Each jaw of a demolition grab needs a backbone along its top edge, to carry the turning moment from the levers out to whichever end of the blade is biting.

Along the member, from mid-width:
- end plates with their outer faces at ±200 mm
- pivot plates centred at ±142
- lever plates centred at ±82 and −16
- a 10 mm rib centred at 0

All are welded to it, and so is the top edge of the jaw's shell, along its length. The end plates have round holes for it; the pivot and lever plates saddle about half of it, and the rib meets it from below. If it is hollow, a cap is welded on each end.

With the jaws wide open the cylinder gives 9.9 kN m, and a stone at one corner can send all of it to that end. In that position the frame leaves a round hollow of 39.5 mm radius about the member's centre. Mud and rain outside. Two per grab, 400 a year.

Torsion rules, and a closed round section takes it best. It also suits plates that have to be welded on at any angle.

A 70 mm tube leaves 4.5 mm all round in the frame's hollow. With a 12.5 mm wall its torsional modulus is about 55,800 mm³, so 9.9 kN m gives 177 MPa of shear with no help from the rest of the jaw. S355 yields in shear at about 205 MPa, and it welds readily to all the plates.

The tube is simply sawn, to 402 mm. It stands 1 mm proud of each end plate, where the cap is welded on.

Sealing a hot tube traps expanding air that would blow through the last weld. A 4 mm vent hole through one wall, 45 mm from the middle, lies between the lever plates. Left open it would let rain and mud into the tube, so it is filled with a paintable polyurethane sealant once the last weld has cooled, before painting.

CAD program (CadQuery, mm):

```python
"""Cross tube."""

import cadquery as cq

JAW_W = 400
TUBE_D = 70
TUBE_WALL = 12.5
TUBE_OUT = 1
VENT_D = 4
SLOT_PITCH = 90

tube = (
    cq.Workplane("XY", origin=(0, 0, -JAW_W / 2 - TUBE_OUT))
    .circle(TUBE_D / 2)
    .circle(TUBE_D / 2 - TUBE_WALL)
    .extrude(JAW_W + 2 * TUBE_OUT)
)

# vents the tube during welding; filled with sealant before painting
vent = (
    cq.Workplane("YZ")
    .center(0, SLOT_PITCH / 2)
    .circle(VENT_D / 2)
    .extrude(-TUBE_D)
)
tube = tube.cut(vent)

result = tube
```
